Please design the foot of a motorized microscope focus mount. It joins one upright column to an optical breadboard. Datum: the column's centre line, and the table top as zero height.

- Column: 87 wide, 58 deep, square corners, its foot 11 mm above the table. Four M5 threads, 10 deep, at 37 mm either side, 21 in front of centre and 12 behind. It must return to the same place after removal.
- A carriage runs down the column's front to 10.5 mm above the table. It is 60 wide from 29 to 36.5 mm in front of centre, and 43 wide from 23.5 to 29.
- Table: M6 holes on a 25 mm grid, with at least 5 mm of fore-and-aft adjustment.
- Load: 137 N, 125 mm behind centre.
- Room: 87 mm either side, 70 mm behind.

Dry laboratory, 120 a year.

The load tips the column backward with 137 × 0.125 = 17 N m, so the base needs a wide screw pattern and a firm seat. I mill it from 6061-T6 plate, 155 x 125 x 15 mm, in two set-ups, and anodise it.

The table screws stand on 125 x 100 mm. Their slots are 6.6 mm wide with 6 mm of travel.

The column sits in a pocket 4 mm deep. Its right and rear walls locate the column, and a 9 mm relief in their corner lets the column's square edge go home. Four M5 screws come from below; 5.5 mm counterbores sink their heads clear of the table and leave 5.5 mm of metal under the column.

A notch 42 mm deep takes the carriage. It is 80 mm wide at the mouth and narrows at 15 degrees a side, which leaves 0.5 mm a side at the column's face and keeps metal around the front M5 screws.

CAD program (build123d, mm):

```python
"""Base."""

from math import radians, tan
from build123d import *

UP = (0, 0, 1)
DOWN = (0, 0, -1)
SIDES = (-1, 1)
CLEARANCE = {2: 2.4, 3: 3.4, 4: 4.5, 5: 5.5, 6: 6.6}
COUNTERBORE = {2: 4.2, 3: 6.2, 4: 8, 5: 10}
BASE_W, BASE_D, BASE_T, BASE_R, BASE_Y = 155, 125, 15, 6, -2
NOTCH_W, NOTCH_D, NOTCH_ANGLE = 80, 42, 15  # the carriage's foot dips into the notch
SEAT_W, SEAT_D, SEAT_DEPTH, SEAT_R, PRONG_R = 101, 63, 4, 4.5, 3
RELIEF_D, RELIEF_SETBACK = 9, 2
TABLE_X = 125
TABLE_Y = 100
TABLE_TRAVEL = 6
FOOT_X = 37
FOOT_YS = (-21, 12)
FOOT_CBORE = 5.5
SEAT_Z = BASE_T - SEAT_DEPTH
COLUMN_W = 87
COLUMN_D = 58
SIDE_X = COLUMN_W / 2
BACK_Y = COLUMN_D / 2


def rect(u0, u1, v0, v1, r=0):
    return [(u0, v0, r), (u1, v0, r), (u1, v1, r), (u0, v1, r)]


def mirrored(corners):
    return [(-u, *rest) for u, *rest in reversed(corners)]


def symmetric(right_half):
    return right_half + mirrored(right_half)


def notch_x(y):
    return NOTCH_W / 2 - (y - BASE_FRONT) * tan(radians(NOTCH_ANGLE))


BASE_FRONT = BASE_Y - BASE_D / 2
NOTCH = [(notch_x(BASE_FRONT + NOTCH_D), BASE_FRONT + NOTCH_D, BASE_R), (NOTCH_W / 2, BASE_FRONT, BASE_R)]
BASE_OUTLINE = symmetric(NOTCH + [(BASE_W / 2, BASE_FRONT, BASE_R), (BASE_W / 2, BASE_FRONT + BASE_D, BASE_R)])
SEAT_FRONT = BACK_Y - SEAT_D
BASE_SEAT = rect(SIDE_X - SEAT_W, SIDE_X, SEAT_FRONT, BACK_Y, SEAT_R)
SEAT_RELIEF = (SIDE_X, BACK_Y - RELIEF_SETBACK)  # lets the column's corner home against both datum walls
PRONG_TIP = [(notch_x(SEAT_FRONT - 2 * PRONG_R), SEAT_FRONT - 2 * PRONG_R), (notch_x(SEAT_FRONT), SEAT_FRONT, PRONG_R), (SIDE_X - SEAT_R, SEAT_FRONT)]
TABLE_SLOTS = [(i * TABLE_X / 2, BASE_Y + j * TABLE_Y / 2) for j in SIDES for i in SIDES]
FOOT_HOLES = [(s * FOOT_X, y, 0) for y in FOOT_YS for s in SIDES]


def level(z):
    return Plane.XY.offset(z)


def sketch(corners, plane=Plane.XY):
    with BuildSketch(plane) as shape:
        Polygon(*[corner[:2] for corner in corners], align=None)
        for u, v, *radius in corners:
            if any(radius):
                fillet(shape.vertices().sort_by_distance((u, v, 0))[0], radius[0])
    return shape.sketch


def facing(point, out):
    """A place at point whose +z looks along out."""
    return Plane(origin=point, z_dir=out).location


def mouths(points, out):
    return Locations(*[facing(point, out) for point in points])


def drill_holes(points, out, d, depth):
    with mouths(points, out):
        Hole(d / 2, depth)


def counterbore(points, out, d, head_depth, depth, bore=None):
    with mouths(points, out):
        CounterBoreHole((bore or CLEARANCE[d]) / 2, COUNTERBORE[d] / 2, head_depth, depth)


with BuildPart() as base:
    extrude(sketch(BASE_OUTLINE), BASE_T)
    extrude(sketch(BASE_SEAT, level(SEAT_Z)), SEAT_DEPTH, mode=Mode.SUBTRACT)
    extrude(sketch(symmetric(PRONG_TIP + [(SIDE_X - SEAT_R, 0)]), level(SEAT_Z)), SEAT_DEPTH, mode=Mode.SUBTRACT)
    drill_holes([(*SEAT_RELIEF, BASE_T)], UP, RELIEF_D, SEAT_DEPTH)
    with BuildSketch():
        with Locations(*TABLE_SLOTS):
            SlotCenterToCenter(TABLE_TRAVEL, CLEARANCE[6], rotation=90)
    extrude(amount=BASE_T, mode=Mode.SUBTRACT)
    counterbore(FOOT_HOLES, DOWN, 5, FOOT_CBORE, BASE_T)

result = base.part
```
